Three upright frames carry the roof of a robot's cabinet. This piece joins the two posts of each frame at the top; one design should serve all three.

Datum: the roof's underside at mid-span; y runs from post to post.

- The posts' facing sides are 637 mm apart; steel, welded.
- Lining sheets or walls lie on both sides, 78 mm apart, on M4 screws at y = ±228, 14 mm down.
- Roof: M5 screws at y = -200, 60 and 200.
- Roof fittings pass through the end frames, located by the roof: 22 mm buttons at y = ±122, 6.35 mm antenna threads at y = ±300, and a 12 mm beacon thread at y = -300, 19.5 mm off centre toward +x, with z up.
- On the middle frame, two light-beam sensors hang at mid-span, each on two M3 studs; the four studs stand 46 x 28 mm apart. They look sideways, 42 mm down.
- Somebody leaning on the roof: 300 N.
- 300 a year.

The rung needs a flat top for the roof and two side faces for the linings. A channel that opens downward gives all three from one sheet: 2 mm S235, 78 mm wide and 26 mm high, laser-cut and folded twice.

With 300 N at mid-span, taken as simply supported, the moment is 48 N m. The channel's modulus at the flange edges is about 730 mm³, so it sees 65 MPa. The flanges end 16 mm above the sensors' beams.

Screws go in from outside only, so the holes are sized for rivet nuts: 6 mm in the flanges for M4, 7 mm in the top for M5. The holes for the sensors' studs are drilled to size for a press fit.

The roof locates the fittings, so their holes here are 1.7 mm larger than the roof's. A welded frame slightly out of place then does not bind them.

Every rung gets every hole. The ones that a frame doesn't use stay empty under the roof.

The model, in CadQuery:

```python
"""Head rung."""

import cadquery as cq

BOTH = (-1, 1)
RIVET_NUT_HOLE = {3: 5, 4: 6, 5: 7, 6: 9}
STUD_HOLE = 3
BOX_L = 680
BOX_W = 380
WALL_T = 1.5
RUNG_W, RUNG_H, RUNG_T = 78, 26, 2
PORTAL_X = BOX_L - WALL_T - RUNG_W / 2
POST_DEPTH = 60
RUNG_Y = BOX_W - WALL_T - POST_DEPTH
RUNG_SCREW_Y, RUNG_SCREW_DROP = 228, 14
ROOF_SCREW_Y = (-200, 60, 200)
WINDOWS = [(-282, 898), (-138, 898), (138, 898), (282, 898), (0, 1093)]
SENSOR_X = 23
SENSOR_SCREW = 14
BUTTON_Y, BUTTON_HOLE = 122, 22.3  # IEC 60947-5-1 hole
ANTENNA_Y = 300
ANTENNA_HOLE = 6.8
BEACON_AT, BEACON_HOLE = (-620, -300), 12.3


def rounded_bar(width, top, r):
    """A bar along y from the flange ends up to top, with its upper edges rounded."""
    return (
        cq.Workplane("XY", origin=(0, 0, -RUNG_H))
        .rect(width, 2 * RUNG_Y)
        .extrude(RUNG_H + top)
        .edges("|Y and >Z")
        .fillet(r)
    )


def rung(screw_y, screw_drop):
    """A channel with its back at z = 0, and holes for rivet nuts in both flanges."""
    return (
        rounded_bar(RUNG_W, 0, 2 * RUNG_T)
        .cut(rounded_bar(RUNG_W - 2 * RUNG_T, -RUNG_T, RUNG_T))
        .copyWorkplane(cq.Workplane("YZ", origin=(RUNG_W / 2, 0, 0)))
        .pushPoints([(s * screw_y, -screw_drop) for s in BOTH])
        .hole(RIVET_NUT_HOLE[4], RUNG_W)
    )


def sensor_points(windows):
    return [(a * SENSOR_X, y + b * SENSOR_SCREW) for y, _ in windows for a in BOTH for b in BOTH]


head = (
    rung(RUNG_SCREW_Y, RUNG_SCREW_DROP)
    .copyWorkplane(cq.Workplane("XY"))
    .pushPoints(sensor_points(WINDOWS[4:]))
    .hole(STUD_HOLE, RUNG_T)
    .pushPoints([(0, y) for y in ROOF_SCREW_Y])
    .hole(RIVET_NUT_HOLE[5], RUNG_T)
    .pushPoints([(0, s * BUTTON_Y) for s in BOTH])
    .hole(BUTTON_HOLE + 1.7, RUNG_T)  # the roof locates the fittings
    .pushPoints([(0, s * ANTENNA_Y) for s in BOTH])
    .hole(ANTENNA_HOLE + 1.7, RUNG_T)
    .pushPoints([(BEACON_AT[0] + PORTAL_X, BEACON_AT[1])])
    .hole(BEACON_HOLE + 1.7, RUNG_T)
)

result = head
```
